Design the nut that turns an actuator's screw motion into rod travel. Distances run forward from the gearbox face, where the nut stops when retracted.

- A thrust bearing 26 mm across reaches 9 mm, a 25 mm collar 12 mm and a 16 mm shoulder 15 mm.
- The screw's Tr16x3 thread starts at 20 mm.
- The rod's end face is at 24 mm. It is 28 mm outside, with an M24x1.5 internal thread 24 mm deep.
- A plastic ring of 30.1 mm bore, from 2 to 14 mm, rides on the nut inside a 46.6 mm tube.
- After 102 mm of travel, the nut's front must meet a stop at 146 mm.

It moves 2,220 N, stands 4,450 N and meets either stop with up to 3,500 N. The rod joint is tightened to 40 N m. Greased for life; 10,000 a year.

The stops set the length: 146 - 102 = 44 mm. I turn it from phosphor bronze, which runs well on a greased steel screw.

A skirt, bored 27 mm across and 13 mm deep, passes over the bearing and collar, so these cost no extra length. The thread's 17 mm mouth clears the screw's shoulder. Retracted, 22 mm of full thread is engaged, or 7.3 turns of 68 mm². At 4,450 N that is 8.9 MPa.

The front spigot carries the M24x1.5 thread, with a 3 mm relief so that the rod seats square on the shoulder. Behind it are 27 mm spanner flats, 7 mm long, for the 40 N m. A 32 mm rim and a circlip groove hold the plastic ring on its 30 mm seat. The rim also widens the landing face: 3,500 N gives 15 MPa.

Both threads and the ring's seat are turned in one holding, so they run true to each other.

The model, in CadQuery:

```python
"""Drive nut. The gearbox face is at z = 0, and forward is -z."""

from math import radians, tan
import cadquery as cq

LEAD = 3
NUT_MINOR = 13
NUT_MAJOR = 16.5
GROOVE_TIP = 1.05
FLANK = 15
SHOULDER_L = 3
NUT_L, NUT_D, NUT_SHOULDER_Z, NUT_AF, NUT_FLATS_L = 44, 30, -24, 27, 7
RIM_D, RIM_L, SKIRT_BORE, SKIRT_L = 32, 2, 27, 13  # the nut's skirt reaches back over the thrust bearing, and carries the nut guide
NUT_GUIDE_L = 12
CIRCLIP_SLOT = 1.6
CIRCLIP_GROOVE_D = 28.6
CIRCLIP_Z = -RIM_L - NUT_GUIDE_L - 0.2 - CIRCLIP_SLOT
ROD_THREAD = 24


def section(*profile):
    """The half section of a round piece, ready to revolve."""
    return cq.Workplane("XZ").polyline([(d / 2, z) for d, z in profile]).close()


def ring(outside, bore, height, z):
    return cq.Workplane("XY", origin=(0, 0, z)).circle(outside / 2).circle(bore / 2).extrude(height)


def thread_grooves(floor_d, mouth_d, start, turns):
    """Turns of a right-hand trapezoidal groove; the first is centred on +x at z = start."""
    half = GROOVE_TIP / 2
    flare = half + abs(mouth_d - floor_d) / 2 * tan(radians(FLANK))
    helix = cq.Wire.makeHelix(LEAD, LEAD, floor_d / 2)
    turn = section((floor_d, -half), (mouth_d, -flare), (mouth_d, flare), (floor_d, half)).sweep(helix, isFrenet=True)
    return [turn.translate((0, 0, start + i * LEAD)) for i in range(turns)]


NUT_TURNS = 11
NUT_GROOVE_Z = -15.5 * LEAD
RELIEF_D, RELIEF_L = ROD_THREAD - 2.2, 3
NUT_OUTSIDE = [(RELIEF_D, -NUT_L), (ROD_THREAD, 1.1 - NUT_L), (ROD_THREAD, NUT_SHOULDER_Z), (NUT_D - 1, NUT_SHOULDER_Z), (NUT_D, NUT_SHOULDER_Z + 0.5), (NUT_D, -RIM_L), (RIM_D, -RIM_L), (RIM_D, 0)]
MOUTH_D, MOUTH_L = NUT_MAJOR + 0.5, 2  # the thread is countersunk at both ends
NUT_INSIDE = [(SKIRT_BORE, 0), (SKIRT_BORE, -SKIRT_L), (MOUTH_D, -SKIRT_L), (MOUTH_D, -SKIRT_L - SHOULDER_L), (NUT_MINOR, -SKIRT_L - SHOULDER_L - MOUTH_L)]
NUT_MOUTH = [(MOUTH_D, -NUT_L), (NUT_MINOR, MOUTH_L - NUT_L)]
NUT_GROOVES = [(RELIEF_D, NUT_SHOULDER_Z - RELIEF_L, RELIEF_L), (CIRCLIP_GROOVE_D, CIRCLIP_Z, CIRCLIP_SLOT)]

grooves = thread_grooves(NUT_MAJOR, NUT_MINOR - 1, NUT_GROOVE_Z, NUT_TURNS)
nut = section(*NUT_OUTSIDE, *NUT_INSIDE, *reversed(NUT_MOUTH)).revolve(360, (0, 0, 0), (0, 1, 0))
for d, z, width in NUT_GROOVES:
    nut = nut.cut(ring(RIM_D, d, width, z))
flats = (  # spanner flats
    cq.Workplane("XY", origin=(0, 0, NUT_SHOULDER_Z))
    .rarray(NUT_AF + NUT_D, 1, 2, 1)
    .rect(NUT_D, NUT_D)
    .extrude(NUT_FLATS_L)
)
nut = nut.cut(flats)
for groove in grooves:
    nut = nut.cut(groove)

result = nut
```
